- Keeps a drive's control board apart from the live parts of the power board beneath it, at up to 750 V DC.
- It belongs to the control board's underside. Datum: the middle of that board's front edge. The board is 90 mm long and 73 mm wide.
- The boards lie 11 mm apart, and the tallest part below is 9 mm high.
- Live places below: module pins 28.5 mm behind the datum, and lead sockets at 71 mm, both between 12 mm to the right and 20 mm to the left.
- To be left free: a 7.5 mm hole 15 mm behind the datum; hexagon spacers, 5.5 mm across flats, at 43 and 82.5 mm, 33 mm to each side; a pin header whose body begins 30.5 mm to the right.
- 2,500 a year.

The air gap over the tallest part is only 2 mm, so a solid sheet is added. Polyester film of 0.5 mm insulates well and still leaves 1.5 mm. It is self-adhesive and stays on the control board when the boards are parted.

A plain rectangle, 58 by 55 mm with 2 mm corners, is enough. It begins 20 mm behind the board's front edge, just past the 7.5 mm hole, and ends at 78 mm. It thus reaches 8.5 mm beyond the module's pins in front and 7 mm beyond the line of the lead sockets behind.

Sideways it runs from 26 mm on the right to 29 mm on the left, at least 9 mm past the live places. It stops 4.5 mm short of the header and at least 0.8 mm short of the nearest spacer, so nothing is clamped on film.

With no holes or notches it is cut on a simple steel-rule die.

The model, in build123d:

```python
"""Control foil. Lies under the control board, over all that is live on the power board.

X runs to the rear, Y to the left and Z up. The datum, the middle of the control board's front edge, is at X = 63, Y = 0.
Z = 0 is the face toward the power board; the upper face sticks to the control board."""

from math import radians, sin, tan
from build123d import *

def outline(points, plane=Plane.XY):
    """A polygon through points (u, v[, corner radius])."""
    bends = rounded_corners(points if area(points) > 0 else points[::-1])
    arcs = [Edge.make_three_point_arc(*bend) for bend in bends if len(bend) == 3]
    lines = [Edge.make_line(a[-1], b[0]) for a, b in zip(bends, bends[1:] + bends[:1]) if a[-1] != b[0]]
    return plane * Face(Wire(arcs + lines))


def rounded_corners(points):
    """Each corner as its point, or as the start, middle and end of its arc."""
    bends = []
    for before, (u, v, *radius), after in zip(points[-1:] + points[:-1], points, points[1:] + points[:1]):
        corner = Vector(u, v)
        back, on = ((Vector(p[:2]) - corner).normalized() for p in (before, after))
        half = radians(back.get_angle(on)) / 2
        bends.append([corner + way * radius[0] for way in (back / tan(half), (back + on).normalized() * (1 / sin(half) - 1), on / tan(half))] if radius else [corner])
    return bends


def area(points):
    return sum(a[0] * b[1] - a[1] * b[0] for a, b in zip(points, points[1:] + points[:1])) / 2


FOIL_T = 0.5
CONTROL_FOIL = [(x, y, 2) for x, y in ((83, -26), (141, -26), (141, 29), (83, 29))]
outside = CONTROL_FOIL
windows = ()
holes = ()
d = 0
thickness = FOIL_T

with BuildPart() as piece:
    with BuildSketch():
        add(outline(outside))
        for window in windows:
            add(outline(window), mode=Mode.SUBTRACT)
        if holes:
            with Locations(*holes):
                Circle(d / 2, mode=Mode.SUBTRACT)
    extrude(amount=thickness)

result = piece.part
```
